- Keeps rain out of a drone's battery pod, between case and lid.
- Case rim: 51 x 82 mm outside, corners of 2 mm radius, wall 1.2 mm. On one side a filled plug pocket breaks the wall, flush with the rim.
- Four lid screws stand 4 mm in from both sides at each corner, on bosses 7 mm square. A collar 4.4 mm across surrounds each, and stands in a recess in the boss, 5.2 mm across and 0.6 mm deep.
- The collars stop the lid 1.3 mm above the rim.
- The lid's flange is 2.2 mm wide.
- Both faces are printed, and slightly rough.
- It must stay with the lid when the pod is opened.
- 120 a year.

Printed faces are too rough for a hard seal, and the lid stops at a fixed 1.3 mm, so the gasket has to be soft and thicker than that gap. I choose closed-cell EPDM foam 2 mm thick, which the lid squeezes by 0.7 mm, or 35%. It is self-adhesive and stays on the lid.

The band is 2 mm wide and set 0.2 mm in from the case's outside, so it does not bulge past the edge. It covers the other 1 mm of the wall and runs on over the filled plug pocket.

Water could also come down the screws. At each corner the band widens to enclose the collar, in a 4.6 mm hole with at least 1.5 mm of foam round it. At least 0.9 mm of that bears on the boss, beside the collar's recess. The collars also place the gasket. A laser cuts it from sheet in one outline, without a die.

The part in build123d (millimetres):

```python
"""Lid gasket. Closed-cell foam at its free size; it runs over the plug's seal, and round each screw."""

from build123d import *

GAP = 0.2  # from the case's outside to the band, and the holes' play on the collars' diameter
POD_T = 51
POD_W = 82
LID_SCREWS = [(POD_T / 2 + x, y) for x in (-21.5, 21.5) for y in (-37, 37)]
LID_BOSS = 7
LID_COLLAR = (4.4, 0.6)
GASKET_W = 2
GASKET_T = 2


def discs(centres, d, plane=Plane.XY):
    with BuildSketch(plane) as s:
        with Locations(*centres):
            Circle(d / 2)
    return s.sketch


def panes(windows, radius, plane=Plane.XY):
    """Rectangles (x, y, width, length) with rounded corners."""
    with BuildSketch(plane) as s:
        for x, y, width, length in windows:
            with Locations((x, y)):
                RectangleRounded(width, length, radius) if radius else Rectangle(width, length)
    return s.sketch


def level(z):
    return Plane.XY.offset(z)


def pod_plan(inset, z):
    return panes([(POD_T / 2, 0, POD_T - 2 * inset, POD_W - 2 * inset)], max(2 - inset, 0.5), level(z))


with BuildPart() as p:
    with BuildSketch():
        add(pod_plan(GAP, 0))
        with BuildSketch(mode=Mode.SUBTRACT) as opening:
            add(pod_plan(GAP + GASKET_W, 0))
            add(panes([(x, y, LID_BOSS + 2, LID_BOSS + 2) for x, y in LID_SCREWS], 0), mode=Mode.SUBTRACT)
            fillet(opening.vertices(), 1)
        add(discs(LID_SCREWS, LID_COLLAR[0] + GAP), mode=Mode.SUBTRACT)
    extrude(amount=GASKET_T)

result = p.part
```
